We need to keep the windings of a 24 V fan motor off its steel core. Datum is the core's end face; the core is 14 mm high and the same at both ends.

It has 18 teeth, 5 wide, with parallel flanks from 43 to 61.5 mm radius, where they widen. The slot mouths are 3 wide and the outside radius is 65.3. Holes near the shaft reach out to 33 mm radius and must stay open. Each tooth gets 100 turns of 0.63 mm wire, needle-wound through the mouth, in a coil 4 mm thick that stands 4 mm above your part. The coils' ends must get out toward the shaft without crossing the winding. The rotor turns 7 mm above the datum, but comes closer beyond 63.5 mm radius.

The material must not feed a fire. Two go into each motor, so 40,000 a year.

One shape serves both ends if each piece lines half the core. It is moulded in flame-retardant glass-filled PBT, so that it won't feed a fire.

A 1.25 mm plate covers the end face from 39 to 63 mm radius, clear of the holes and inside the core's edge. From it a liner of about 1 mm goes 6.8 down every slot, so two pieces leave 0.4 between them at mid-height and never hold each other off the core. The liners have 0.15 play in the slots and 0.6° draft, and are open at the mouth for the needle.

Fences 4 high, like the coils, keep the wire from sliding off: a ring at the inner end, and a short wall on each tooth at the outer. They also stiffen the thin plate against warping. The total of 5.25 stays 1.75 under the rotor. The inner ring has 18 gaps of 2.6 mm between the teeth, where the coils' ends leave.

CAD program (FreeCAD, mm):

```python
"""Insulator. A plate on the stack's end, a liner down each slot, and fences for the coils, whose ends are wound taut through the inner fence's gaps."""

import FreeCAD as App
import Part
from FreeCAD import Vector
from math import cos, radians, sin, tan

LAMINATION_T = 0.5
LAMINATIONS = 28
TEETH, TOOTH_W, TOOTH_ROOT, TOOTH_NECK, SLOT_MOUTH = 18, 5, 43, 61.5, 3
LINER = 1.25
LINER_PLAY = 0.15
COIL_T = 4
STACK = LAMINATIONS * LAMINATION_T
HALF_PITCH = 180 / TEETH
DRAFT = 0.6


def slot_corners(inset):
    """One slot about the x axis, between two parallel teeth: root and neck, and their mirror images."""
    c, s = cos(radians(HALF_PITCH)), sin(radians(HALF_PITCH))
    root = TOOTH_ROOT * c + TOOTH_W / 2 * s + inset
    neck = TOOTH_NECK * c + TOOTH_W / 2 * s - inset
    half = [(x, (TOOTH_W / 2 + inset - x * s) / c) for x in (root, neck)]
    return half + [(x, -y) for x, y in half[::-1]]


INSULATOR_BORE, INSULATOR_D, FENCE_H, FENCE_GAP, LINER_DEPTH = 78, 126, COIL_T, 2.6, STACK / 2 - 0.2  # the fences, as high as the coils, also stiffen the plate


def rect_corners(x, length, width):
    """A rectangle centred on the x axis at x."""
    a, b = length / 2, width / 2
    return [(x - a, -b), (x + a, -b), (x + a, b), (x - a, b)]


def drafted(corners, z, height, draft=DRAFT):
    """A prism from z over the height; corners(inset) gives its section, inset by the draft at the far end."""
    inset = abs(height) * tan(radians(draft))
    near = [Vector(x, y, z) for x, y in corners(0)]
    far = [Vector(x, y, z + height) for x, y in corners(inset)]
    outlines = [near, far]
    outlines += [[near[i - 1], near[i], far[i], far[i - 1]] for i in range(len(near))]
    faces = [Part.Face(Part.makePolygon(points + points[:1])) for points in outlines]
    return Part.Solid(Part.Shell(faces))


def around(tool, start):
    """The tool, repeated at every tooth pitch from the start angle."""
    return [
        tool.rotated(Vector(0, 0, 0), Vector(0, 0, 1), start + i * 360 / TEETH)
        for i in range(TEETH)
    ]


def in_slots(tool):
    """The tool, repeated in every slot."""
    return around(tool, HALF_PITCH)


def ring(outer, inner):
    """The outer round less the inner one, with the seams turned into a slot."""
    return outer.cut(inner).rotated(Vector(0, 0, 0), Vector(0, 0, 1), HALF_PITCH)


liner = drafted(lambda inset: slot_corners(LINER_PLAY + inset), 0, -LINER_DEPTH)
window = drafted(lambda inset: slot_corners(LINER - 0.05 + inset), -LINER_DEPTH, LINER_DEPTH + LINER)
mouth = drafted(
    lambda inset: rect_corners(TOOTH_NECK, 8 - 2 * inset, SLOT_MOUTH + 0.6 - 2 * inset),
    -LINER_DEPTH,
    LINER_DEPTH + LINER,
)

plate = ring(Part.makeCylinder(INSULATOR_D / 2, LINER), Part.makeCylinder(INSULATOR_BORE / 2, LINER))
insulator = plate.fuse(in_slots(liner)).cut(in_slots(window)).cut(in_slots(mouth))

# the inner fence, with a gap at each slot
top = Vector(0, 0, LINER)
lean = FENCE_H * tan(radians(DRAFT))
gap = drafted(
    lambda inset: rect_corners(TOOTH_ROOT, 4 - 2 * inset, FENCE_GAP - 2 * inset) if inset == 0
    else rect_corners(TOOTH_ROOT, 4 + 2 * inset, FENCE_GAP + 2 * inset),
    LINER,
    FENCE_H,
)
inner_fence = ring(
    Part.makeCone(TOOTH_ROOT, TOOTH_ROOT - lean, FENCE_H, top),
    Part.makeCone(TOOTH_ROOT - 1.2, TOOTH_ROOT - 1.2 + lean, FENCE_H, top),
).cut(in_slots(gap))

# the outer fence, one piece behind each coil
outer_fence = around(
    drafted(
        lambda inset: rect_corners(TOOTH_NECK - 0.6, 1.1 - 2 * inset, TOOTH_W + 2 * COIL_T + 1 - 2 * inset),
        LINER,
        FENCE_H,
    ),
    0,
)

result = insulator.fuse([inner_fence] + outer_fence).removeSplitter()
Part.show(result)
```
